A photoelectric sensor looks down past the end of a gripper bar to see whether a carton is there. It weighs 60 g, has an M18 × 1 body that reaches 52 mm below its seat, and is clamped by a nut 24 mm across flats; its beam should pass 30 to 50 mm beyond the bar's end face. Two M5 screws, 56 mm apart and 5.5 mm below the bar's top, already hold the end cap, whose face lies 6 mm beyond the bar's, and can be shared, and the suction cups' lips, 93 mm below the bar's top, must touch the carton long before the sensor does. We need 600 a year.

With only 60 g to hold, stiffness against knocks matters more than strength, and 3 mm steel gives plenty. The bracket is a 76 mm wide angle with one bend, so it needs no tooling.

Its upright leg has two 5.5 mm holes and goes under the end cap's own screws. The other leg turns outwards 22 mm above the bar's top, which lifts the sensor: its lower end is then about 64 mm above the cups' lips, out of the cartons' way.

The 18.5 mm hole sits 38 mm from the end cap's face, so the beam passes 44 mm beyond the bar. That leaves 21 mm between the nut's corners and the upright leg. Powder coat protects the cut edges.

The part in build123d (millimetres):

```python
"""Sensor bracket."""

import math
from build123d import *

def grid(us, vs):
    return [(u, v) for u in us for v in vs]


CENTRE = (0, 0)
BAR_HEIGHT = 66
SENSOR_LINE = [(1.5, -14), (1.5, 22), (58, 22)]
SENSOR_OUT = 38
SENSOR_SHEET = 3
END_SPOTS = grid((-28, 28), (-5.5, 5.5 - BAR_HEIGHT))


def level(axis, h):
    """The plane across an axis; its sketches read (y, z), (x, z) or (x, y)."""
    return {"X": Plane.YZ.offset(h), "Y": Plane.XZ.offset(-h), "Z": Plane.XY.offset(h)}[axis[-1]]


def way(side):
    return Vector(*(float(side[-1] == a) for a in "XYZ")) * (-1 if side[0] == "-" else 1)


def shifted(a, b, c, inset):
    """Corner b moved to the left of the way a, b, c, and the angle by which that way turns left."""
    u, v = (b - a).normalized(), (c - b).normalized()
    turn = math.atan2(u.cross(v).Z, u.dot(v))
    return b + Vector(0, 0, 1).cross(u + v).normalized() * (inset / math.cos(turn / 2)), turn


def outline(plan, inset=0):
    """A face from corners (u, v, radius), anticlockwise."""
    points, stops = [Vector(*c[:2]) for c in plan], []
    for k, corner in enumerate(plan):
        a, b, c = points[k - 1], points[k], points[(k + 1) % len(plan)]
        tip, turn = shifted(a, b, c, inset)
        r = max(corner[2] - math.copysign(1, turn) * inset, 1) if corner[2:] and corner[2] else 0
        leg = r * math.tan(abs(turn) / 2)
        stops.append((tip - (b - a).normalized() * leg, tip + (c - b).normalized() * leg, -math.copysign(r, turn)))
    with BuildLine() as rim:
        for before, (start, end, r) in zip(stops[-1:] + stops, stops):
            Line(before[1], start)
            if r:
                RadiusArc(start, end, r)
    return Face(Wire(rim.edges()))


def disc(r, spot=CENTRE):
    return Face(Wire.make_circle(r, Plane((*spot, 0))))


def prism(axis, a, b, face, mode=Mode.ADD):
    extrude(level(axis, a) * face, amount=b - a, dir=way(axis), mode=mode)


def pierce(axis, a, b, spots, d):
    extrude([level(axis, a) * disc(d / 2, spot) for spot in spots], amount=b - a, dir=way(axis), mode=Mode.SUBTRACT)


def strip(line, thick, bend):
    """The section of a bent sheet about its middle line."""
    sides = []
    for points in ([Vector(p) for p in line[::-1]], [Vector(p) for p in line]):
        points = [points[0] * 2 - points[1], *points, points[-1] * 2 - points[-2]]
        for a, b, c in zip(points, points[1:], points[2:]):
            tip, turn = shifted(a, b, c, thick / 2)
            sides.append((tip.X, tip.Y, 0 if abs(turn) < 1e-6 else bend + thick * (turn < 0)))
    return outline(sides[::-1])


with BuildPart() as bracket:
    prism("Y", -38, 38, strip(SENSOR_LINE, SENSOR_SHEET, SENSOR_SHEET))
    pierce("X", 0, SENSOR_SHEET, END_SPOTS[::2], 5.5)
    pierce("Z", 0, 30, [(SENSOR_OUT, 0)], 18.5)

result = bracket.part
```
